On the 90 mm elbow shaft of a robot, a ring has to fill 41 mm between a shim and the inner ring of a tapered roller bearing, while the shaft's nut clamps the stack. In two of its three places it meets the bearing's small face, and whatever touches that may be at most 100 mm across, or it fouls the roller cage. Lip seals for a 105 mm shaft run on the same ring in grease as the joint swings; the nearest lip is 11 mm from the bearing face, and seals are pushed on from that end. With three in each robot, 1,200 are needed a year.

One ring has two jobs here, and they want different diameters: 105 mm under the seals and no more than 100 against the bearing. I turn it from C45 with both. The body is 105 across. The end at the bearing has a straight land 100 across and 5 mm long, then a ramp of 5 mm up to full size.

The ramp rises 2.5 mm in radius, so a seal pushed on from that end is led up instead of catching on a step. Full diameter begins 10 mm from the bearing face, 1 mm before the nearest lip. Turning alone doesn't make a seal track of it: C45 as supplied has about 200 HB, where a lip needs at least 45 HRC, and the tool leaves a fine spiral that can pump grease past the lip. So I have the 105 mm diameter induction-hardened to at least 45 HRC, which C45 reaches easily, and plunge-ground to Ra 0.2 to 0.8 µm. The hard skin starts on the ramp, so that it has its full depth under the nearest lip. Heat distorts a wall of only 7.5 mm, so the bore and both faces are finished after hardening. The track is ground last, and the corner at the top of the ramp is polished.

The bore is 90.1 mm, to slide on the shaft. The length is the full 41 mm, and the shim beside it takes up the measured difference, so the ring itself needs no matching. Edges are broken by only 0.3 mm to keep the clamped faces wide. That includes the outer edge at the bearing end: the seals pass over it, and a sharp one could nick their lips.

The model, in OpenSCAD:

```openscad
// Elbow spacer.

$fn = 240;

ELBOW_SEAT = 125;
ELBOW_HUB = 82;
ELBOW_BEARING = [90, 140, 32];
SHIM = 2;  // a pack of DIN 988 rings, made up to the measured gap, 0.2 to 4

ELBOW_JOURNAL = 105;  // where the seals run: induction-hardened to 45 HRC or more, then plunge-ground to Ra 0.2 to 0.8
ELBOW_ABUTMENT = 100;
ELBOW_RAMP = [(ELBOW_JOURNAL - ELBOW_ABUTMENT) / 2, 5];

land = 5;
edge = 0.3;
length = ELBOW_SEAT - ELBOW_HUB - SHIM;
bore = ELBOW_BEARING[0] + 0.1;

module spacer() {
    r = ELBOW_JOURNAL / 2;
    nose = r - ELBOW_RAMP[0];
    inner = bore / 2;

    rotate_extrude()
        polygon([
            [nose - edge, 0], [nose, edge],  // the seals pass over this edge
            [nose, land], [r, land + ELBOW_RAMP[1]],
            [r, length - edge], [r - edge, length],
            [inner + edge, length], [inner, length - edge],
            [inner, edge], [inner + edge, 0]
        ]);
}

spacer();
```
